This tailless drone has no rudder, so upturned tips help to keep it straight. The left one plugs onto the wing at a seam 930 mm from the centre plane. Positions are y aft from the nose, and z above the chord plane.

- Continue the wing's section at the seam: y = 716 to 967, about 24 mm thick.
- Take two 4 mm pins at y = 800 and 860, z = 1, each 12 mm deep.
- Take a metal tongue, 12 × 5 mm and 18 mm long, at y = 830, z = 1. Its M3 thread is 11 mm from the seam and is reached from below.
- Stop the end of the elevon's 2 mm hinge rod, at y = 917, and leave it 3 mm to move with temperature.
- Carry about 5 N of side air load.
- Stay within 70 mm outboard of the seam, for a span of 2000 mm.
- Weigh little; no piece over 400 mm.
- 40 a year.

A hollow, curved shell with sockets inside suits powder printing in PA12, and needs no tool for 40 a year.

From the seam the winglet runs 12 mm straight, then turns up on a 44 mm radius to within 4° of upright. It ends about 170 mm above the chord plane with a 137 mm chord. It reaches 12 + 43.9 + 8.8 + 4.6 = about 69.3 mm outboard: the straight, the bend, the lean and the tip's outer half thickness. A lean of 5° would reach about 71.5 mm, 1.5 mm too far.

The walls are 0.8 mm. A thin hollow bend would flatten under side load, so two 0.8 mm webs run from the pins round it. The tip is then estimated to give 0.6 mm a newton, still to be tested.

The root has a wall, with solid blocks round pins, tongue and screw. The pin holes are 4.3 mm. The tongue's pocket has a flared mouth, so the winglet finds its place by hand. A blind socket, 5 mm wide and 3 mm deep, shuts the hinge rod in.

Three slots in the root wall let the loose powder out.

The model, in CadQuery:

```python
"""Winglet left."""

import math
import cadquery as cq

BOND = 0.2  # glue line
M3_HOLE = 3.4
WALL = 1.0
THIN_WALL = 0.8
TIP_X = 930
LEAD_Y, LEAD_SWEEP = 200, 29
TRAIL_Y, TRAIL_SWEEP = 718, 15
TIP_CREST = (14, 10)
FLAP, KNEE, EDGE = 50, 5, 0.9  # elevon's chord; half thickness at the hinge and at the trailing edge
FITTING_Z = 1
TONGUE_W, TONGUE_T = 12, 5
TIP_TONGUE = (830, 11, 3)
PIN_PITCH = 60
PIN_D = 4
PIN_L = 24
ROD_SOCKET = (5, 3)  # diameter and depth in the winglet's root: end play for the carbon rod, which keeps its length when elevon and wing shrink in the cold
WINGLET_FLAT, WINGLET_BEND, WINGLET_LEAN = 12, 44, 4  # the lean, in degrees from upright, keeps the span within 2000
WINGLET = [(18, 726, 969, 13.5, 10), (36, 741, 969, 12, 9.5), (54, 763, 968, 10.5, 8.5), (72, 785, 968, 9, 7.5), (94, 801, 973, 8, 7), (116, 815, 980, 7.5, 6.5),
           (138, 829, 987, 7, 6), (160, 843, 994, 6.5, 5.5), (182, 857, 1001, 6, 5), (204, 871, 1008, 5.5, 4.5)]
WINGLET_CROWN = 3.5
WINGLET_WEB_WAY, WINGLET_WEB_TOP = (-0.46, 1, -0.48), 70  # two flat webs run from the pins round the bend: their normal and their end


def tan(angle):
    return math.tan(math.radians(angle))


def cos(angle):
    return math.cos(math.radians(angle))


def mix(a, b, share):
    return a + (b - a) * share


def lead(x):
    return LEAD_Y + x * tan(LEAD_SWEEP)


def trail(x):
    return TRAIL_Y + x * tan(TRAIL_SWEEP)


def hinge(x):
    return trail(x) - FLAP


def block(x0, x1, y0, y1, z0, z1):
    return cq.Solid.makeBox(x1 - x0, y1 - y0, z1 - z0, cq.Vector(x0, y0, z0))


def rod(d, start, way, length):
    return cq.Solid.makeCylinder(d / 2, length, cq.Vector(*start), cq.Vector(*way))


DOWN = (0, 0, -1)
LEFT = (1, 0, 0)


def flank(front, back, crest, inset=0.0, tail=0.0, flap=FLAP, knee=KNEE):
    """One side of an aerofoil as (y, height) from its nose: a curve to the hinge, then a straight to tail short of the trailing edge."""
    length, slope = back - front - flap, (knee - EDGE) / flap
    poles = [(front + u * length, h) for u, h in ((0, 0), (0, 0.55 * crest), (0.12, 1.3 * crest), (0.5, 1.22 * crest), (0.85, knee + 0.15 * length * slope), (1, knee))]
    rates = [(b[0] - a[0], b[1] - a[1]) for a, b in zip(poles, poles[1:])]
    curve = lambda ps, t: [sum(p[k] * math.comb(len(ps) - 1, i) * t**i * (1 - t) ** (len(ps) - 1 - i) for i, p in enumerate(ps)) for k in (0, 1)]
    spots = [(curve(poles, k / 12), curve(rates, k / 12)) for k in range(13)]
    spots += [((back - d, EDGE + d * slope), rates[-1]) for d in (mix(flap, tail, 0.55), tail)]
    out = []
    for (y, h), (dy, dh) in spots:
        depth = inset * math.hypot(dy, dh / cos(LEAD_SWEEP)) / (dy * dy + dh * dh)
        out.append((y + dh * depth, h - dy * depth))
    return out


def smooth(points):
    return cq.Edge.makeSpline(points, parameters=list(range(len(points))))


def aerofoil(upper, lower, put):
    """A closed section from two flanks; put turns (y, height) into a point."""
    points = [put(y, h) for y, h in upper[::-1]] + [put(y, -h) for y, h in lower[1:]]
    return cq.Wire.assembleEdges([smooth(points), cq.Edge.makeLine(points[-1], points[0])])


def winglet_section(run, front, back, inner, outer, inset=0.0):
    turn = min(max(run - WINGLET_FLAT, 0) / WINGLET_BEND, math.radians(90 - WINGLET_LEAN))
    way, normal = cq.Vector(math.cos(turn), 0, math.sin(turn)), cq.Vector(-math.sin(turn), 0, math.cos(turn))
    at = cq.Vector(TIP_X + WINGLET_FLAT, 0, WINGLET_BEND) - normal * WINGLET_BEND + way * (run - WINGLET_FLAT - turn * WINGLET_BEND)
    flap, knee = FLAP * (back - front) / (trail(TIP_X) - lead(TIP_X)), mix(EDGE, KNEE, (inner + outer) / sum(TIP_CREST))
    sides = [flank(front + 1.2 * inset, back, h, inset, 10 * inset, flap, knee) for h in (inner, outer)]
    return aerofoil(*sides, lambda y, h: at + normal * h + cq.Vector(0, y, 0))


def winglet_body(inset=0.0):
    return cq.Solid.makeLoft([winglet_section(*row, inset) for row in [(0, lead(TIP_X), trail(TIP_X), *TIP_CREST), *WINGLET]])


def pocket_mouth(x, y):
    """Lead-in of a tongue's pocket that begins at x."""
    width, height = TONGUE_W + 2 * BOND, TONGUE_T + 0.3
    return (
        cq.Workplane("YZ", origin=(x - 0.2, y, FITTING_Z + 0.15))
        .rect(width + 2.8, height + 2.8)
        .workplane(offset=1.6)
        .rect(width - 0.4, height - 0.4)
        .loft(ruled=True)
    )


def pin_stations():
    return [TIP_TONGUE[0] + k * PIN_PITCH / 2 for k in (-1, 1)]


y, reach, _ = TIP_TONGUE
run, front, back, inner, outer = WINGLET[-1]
pins = pin_stations()
socket_d, socket_l = ROD_SOCKET
socket = (TIP_X, hinge(TIP_X + socket_l / 2), 0)

# Hollow, but for the root wall, the blocks round pins, tongue and hinge rod, and two webs that keep the bend from flattening: 0.6 mm a newton at the tip
solid = [
    block(TIP_X - 1, TIP_X + WALL, 700, 1000, -30, 30),
    block(TIP_X, TIP_X + reach + 9.5, y - 8, y + 8, FITTING_Z - 4.5, FITTING_Z + 4.5),
    rod(9.5, (TIP_X + reach, y, 0), DOWN, 30),
    *(rod(8, (TIP_X, at, FITTING_Z), LEFT, PIN_L / 2 + 2) for at in pins),
    rod(socket_d + 2 * WALL, socket, LEFT, socket_l + WALL),
]
webs = [
    cq.Workplane(cq.Plane(origin=(TIP_X, at, 0), normal=WINGLET_WEB_WAY))
    .box(300, 300, THIN_WALL)
    .intersect(cq.Workplane(obj=block(TIP_X, TIP_X + 100, 700, 1000, -30, WINGLET_WEB_TOP)))
    .val()
    for at in pins
]
hollow = winglet_body(THIN_WALL).cut(*solid, *webs)
crown = cq.Solid.makeLoft(
    [
        winglet_section(*WINGLET[-1]),
        winglet_section(run + WINGLET_CROWN * 0.7, front + 3, back, inner * 0.75, outer * 0.75),
        winglet_section(run + WINGLET_CROWN, front + 8, back - 2, inner * 0.3, outer * 0.3),
    ],
    True,
)
winglet = cq.Workplane(obj=winglet_body()).cut(cq.Workplane(obj=hollow)).union(cq.Workplane(obj=crown))

# A powder hole into each cell
for at, length, height in ((y - 66, 50, 12), (y + 17, 10, 8), (y + 57, 36, 7)):
    winglet = winglet.cut(cq.Workplane("YZ", origin=(TIP_X, at, FITTING_Z)).slot2D(length, height).extrude(2, both=True))

holes = [
    *(rod(PIN_D + 0.3, (TIP_X, at, FITTING_Z), LEFT, PIN_L / 2) for at in pins),
    rod(socket_d, socket, LEFT, socket_l),
    block(TIP_X - 1, TIP_X + reach + 8, y - TONGUE_W / 2 - BOND, y + TONGUE_W / 2 + BOND, FITTING_Z - TONGUE_T / 2, FITTING_Z + TONGUE_T / 2 + 0.3),
    rod(M3_HOLE, (TIP_X + reach, y, 0), DOWN, 10),
    rod(6.5, (TIP_X + reach, y, -6.5), DOWN, 10),
]
for hole in holes:
    winglet = winglet.cut(cq.Workplane(obj=hole))

result = winglet.cut(pocket_mouth(TIP_X, y))
```
